An inductive switch has to see whether a clamp holds a sheet. Design the moving piece it looks at. Datum is the piece's own pivot; x back, z up.

A 6 mm pin moves along the line z −19 and turns the piece. Empty, the pin stops at x 21.6. With a sheet it stops between x 18.8 and 11.0. Open, it stands at x 1.2 or less. The switch's 5 mm sensing face is centred at x 40.8, z −15.7, and must see steel with a sheet, but little or none when empty or open.

A bronze hub with a 6.02 mm spigot, 3 mm long, and an 8 mm shoulder will be pressed in. For setting, a 3 mm pin must be able to lock the piece to its cover. The cover's hole for it is at x 34.8, z −9.3, and the piece's must meet it when the 6 mm pin stands at x 20.4, where the clamp's empty tips just touch. Between the neighbours there is 5.8 mm of depth. 1,000 a year.

This is a lever with a slot for the pin and a flag for the switch. The pin's distance from the pivot varies from 19 to 28.8 mm, so the slot's end centres lie at 18.5 and 29.8. It is 6.2 wide, with 3 mm of metal on each side.

The sensing face sits 43.7 mm out, at −21°. Empty, the slot points to −41.3°; with the thinnest sheet to −45.3°. The flag's leading edge is set 22.5° ahead of the slot, so it lies at −18.8° when empty, 1.7 mm past the face's middle, and at −22.8° with the thinnest sheet. That covers about a tenth of the face when empty and about four fifths with the sheet. The flag spans 23.5°, which still covers the face at the thickest sheet and has left it when the clamp is open.

Plain S235 is magnetic and cheap to laser cut. At 3 mm it matches the hub's spigot. The hub's 6 mm seat is reamed after cutting, and so is the 3 mm hole for the setting pin, which must slide in. That hole lies at a radius of 36, 28° ahead of the slot: with the slot at −43° it meets the cover's at −15°.

The model, in CadQuery:

```python
"""Sensor target. A lever about its pivot, with the driver pin's slot along +x.

The model lies flat, with the pivot at its origin: x runs along the slot, not back, and z through the thickness, away from the switch.
PIN_CLOSED_X, PIN_HOME_X and TARGET_PIVOT are measured from the clamp's jaw pivot, which lies 14.5 in front of this piece's pivot and 19 below it.

Empty, air draws the piston home and the flag all but clears the switch; the rated sheet, 0.5 to 1.5, stops it 2.8 to 10.6 short of home, where the flag faces the switch."""

from math import cos, hypot, radians, sin
import cadquery as cq

PIN_CLOSED_X = 34.9
OVERTRAVEL = 1.2  # air draws the piston this much further, into the play and spring of the jaws
TARGET_PIVOT = (14.5, 19.0)
TARGET_T, TARGET_EYE_D, TARGET_HOLE_D, TARGET_SLOT_W, TARGET_ARM_W = 3.0, 9.8, 6.0, 6.2, 12.2
FLAG_LEAD, FLAG_TRAIL, FLAG_ROOT, FLAG_FROM, FLAG_TO = 22.5, 46.0, 36.0, 39.0, 45.8  # two angles and three radii
INDEX_D, INDEX_RADIUS, INDEX_ANGLE = 3.0, 36.0, 28.0
PIN_HOME_X = PIN_CLOSED_X + OVERTRAVEL


def polar(radius, angle):
    return radius * cos(radians(angle)), radius * sin(radians(angle))


def rounded(corners):
    """A sketch from its corners (u, v, radius)."""
    points = [c[:2] for c in corners]
    shape = cq.Sketch().polygon([*points, points[0]])
    for u, v, radius in corners:
        if radius:
            shape = shape.vertices(cq.selectors.NearestToPointSelector((u, v, 0))).fillet(radius).reset()
    return shape


near, far = TARGET_PIVOT[1] - 0.5, hypot(PIN_HOME_X - TARGET_PIVOT[0], TARGET_PIVOT[1]) + 1
half, eye = TARGET_ARM_W / 2, TARGET_EYE_D / 2
flag = [polar(FLAG_FROM, FLAG_LEAD), polar(FLAG_TO, FLAG_LEAD), polar(FLAG_TO, FLAG_TRAIL), polar(FLAG_ROOT, FLAG_TRAIL)]
rim = polar(FLAG_TO / cos(radians(FLAG_TRAIL - FLAG_LEAD) / 2), (FLAG_LEAD + FLAG_TRAIL) / 2)
corners = [(0, -eye, 0), (near - 4, -half, 10), (far + half + 1, -half, 5), (*polar(FLAG_FROM, FLAG_LEAD / 2), 20), *[(*corner, 1) for corner in flag[:2]],
           (*rim, FLAG_FROM), *[(*corner, 1) for corner in flag[2:]], (far, half, 3), (near - 4, half, 10), (0, eye, 0)]
holes = (
    cq.Workplane("XY")
    .circle(TARGET_HOLE_D / 2)
    .moveTo((near + far) / 2, 0)
    .slot2D(far - near + TARGET_SLOT_W, TARGET_SLOT_W)
    .moveTo(*polar(INDEX_RADIUS, INDEX_ANGLE))
    .circle(INDEX_D / 2)
    .extrude(TARGET_T)
)
target = (
    cq.Workplane("XY")
    .placeSketch(rounded(corners))
    .extrude(TARGET_T)
    .union(cq.Workplane("XY").circle(eye).extrude(TARGET_T))
    .cut(holes)
)

result = target
```
